We need the airframe of a small quadcopter, which also carries its flight electronics on top; positions are from the middle of the four motors, nose toward -y. Motor holders 10.4 mm across pass through it at (±40.5, ±40.5), each with a 1.4 mm key 5.2 mm from its axis in y, toward the middle, and the centre sits in a body 37 mm wide inside, from y -33 to 27, on 1.4 mm pegs at (-16, -14) and (15.6, -18.2), clamped by 1.4 mm screws at (±12, -22.8) and (±16, 10.5). Each motor lifts 0.3 N and draws up to 5.2 A, a battery slides along the underside, a 0.5 mm aerial wire is soldered in at (7, -26.5), a 0.8 mm coaxial lead with its plug fitted must pass at (-15.1, 18.3), and 100,000 are needed a year.

Carrying both current and thrust suits a circuit board, so frame and electronics become one piece of four-layer FR4, 1.2 mm thick, etched and routed. Two struts run to each motor, 3 to 4.6 mm wide, and the space between them is cut away to save weight. Even one rear strut alone, with 0.3 N at 38 mm on a root of 1.1 mm³, sees only 10 MPa.

The rings are bored 10.5 mm for the 10.4 mm holders, with a notch for each key so that a holder goes in only one way round. Peg holes are 1.6 mm and screw holes 1.7 mm: the pegs locate and the screws only clamp. The coaxial lead gets a notch 1.3 mm wide, open to the space between the struts, because its plug would not pass through a hole that size. Corners of the outline have a 0.8 mm radius for the router; only the coaxial notch, with 0.65 mm at its end, needs a smaller cutter, of 1.2 mm or less. The underside stays flat for the battery.

The part in build123d (millimetres):

```python
"""Frame board."""

import functools
from build123d import *

ARM = 40.5  # motor axes from the middle, along x and along y
DECK_T = 1.2
ROTORS = [("front right", -1, -1, -1, 138), ("front left", 1, -1, 1, 40), ("rear left", 1, 1, -1, 132), ("rear right", -1, 1, 1, 41)]
RING_FLAT, RING_CORNER, RING_BORE = 7.3, 3.1, 10.5
RING_OUT, RING_SIDE = ARM + RING_FLAT, ARM + RING_CORNER
DECK_HALF = 18.1
FRAME_EDGE = [(0, -30), (10.5, -30), (14.9, -26.4), (32.6, -42.6), (37.8, -RING_OUT), (RING_SIDE, -RING_OUT), (RING_OUT, -RING_SIDE), (RING_OUT, -37.8), (44.8, -34.3),
              (43.3, -30.3), (32.7, -11.6), (DECK_HALF, -3.4), (DECK_HALF, 2.4), (RING_OUT, 37.6), (RING_OUT, RING_SIDE), (RING_SIDE, RING_OUT), (37.8, RING_OUT),
              (33.2, 42.4), (13.3, 38.8), (6.2, 26), (0, 26)]
FRONT_OPENING = [(17.2, -22.6), (32.4, -38.2), (34.6, -34.8), (38, -33), (41.4, -33), (30.2, -14.2), (21, -9.6), (DECK_HALF, -11.2)]  # deck's edge
REAR_OPENING = [(DECK_HALF, 9.6), (38.8, 31.8), (34.6, 35), (32.6, 38.9), (15.4, 35.4), (10.2, 26), (15, 23), (17.6, 18)]  # deck's edge
ROUTER_R = 0.8
KEY_D, KEY_AT = 1.4, 5.2  # the holder's key, which faces the middle of the craft
SCREWS = [(side * x, y) for x, y in ((12, -22.8), (16, 10.5)) for side in (-1, 1)]
SCREW_CLEAR = 1.7
PEGS = [(-16, -14), (15.6, -18.2)]
PEG_HOLE = 1.6
AERIAL_HOLE, AERIAL_HOLE_D = (7, -26.5), 0.6
COAX_NOTCH_W = 1.3  # open to the side
ANTENNA_AT = (-15.1, 18.3, 9.9)


def both_sides(half):
    """A closed outline from its left half, which begins and ends on x = 0."""
    return half + [(-x, y) for x, y in half[-2:0:-1]]


def outline(points, radius=0.0, grow=0.0):
    """The face inside the points, grown all round and with rounded corners."""
    wire = Wire.make_polygon(points)
    face = Face(wire.offset_2d(grow, Kind.INTERSECTION) if grow else wire)
    face = face.fillet_2d(radius, face.vertices()) if radius else face
    return face if face.normal_at().Z > 0 else -face


def with_mirror(shape):
    return [shape, shape.mirror(Plane.YZ)]


@functools.cache
def frame_outline():
    with BuildSketch() as frame:
        Polygon(*both_sides(FRAME_EDGE), align=None)
        for opening in (FRONT_OPENING, REAR_OPENING):
            add(with_mirror(outline(opening)), mode=Mode.SUBTRACT)
        fillet(frame.vertices().filter_by(lambda v: abs(v.X) > 1), ROUTER_R)
    return frame.face()


def coax_notch():
    """From the coaxial lead out to the right, toward -x."""
    with BuildSketch() as notch:
        with Locations((ANTENNA_AT[0] + COAX_NOTCH_W / 2, ANTENNA_AT[1])):
            SlotOverall(6, COAX_NOTCH_W, align=(Align.MAX, Align.CENTER))
    return notch.face()


@functools.cache
def frame_cut():
    """What the board house routs: the outline with the notch for the coaxial lead, and in each ring the bore with its key notch."""
    with BuildSketch() as cut:
        add(frame_outline())
        add(coax_notch(), mode=Mode.SUBTRACT)
        for _, sx, sy, _, _ in ROTORS:
            with Locations((sx * ARM, sy * ARM)):
                Circle(RING_BORE / 2, mode=Mode.SUBTRACT)
                with Locations((0, -sy * KEY_AT)):
                    Circle(KEY_D / 2 + 0.1, mode=Mode.SUBTRACT)
    return cut.face()


with BuildPart() as board:
    extrude(frame_cut(), DECK_T, dir=(0, 0, 1))
    for places, d in ((SCREWS, SCREW_CLEAR), (PEGS, PEG_HOLE), ([AERIAL_HOLE], AERIAL_HOLE_D)):
        with Locations(*places):
            Hole(d / 2)

result = board.part
```
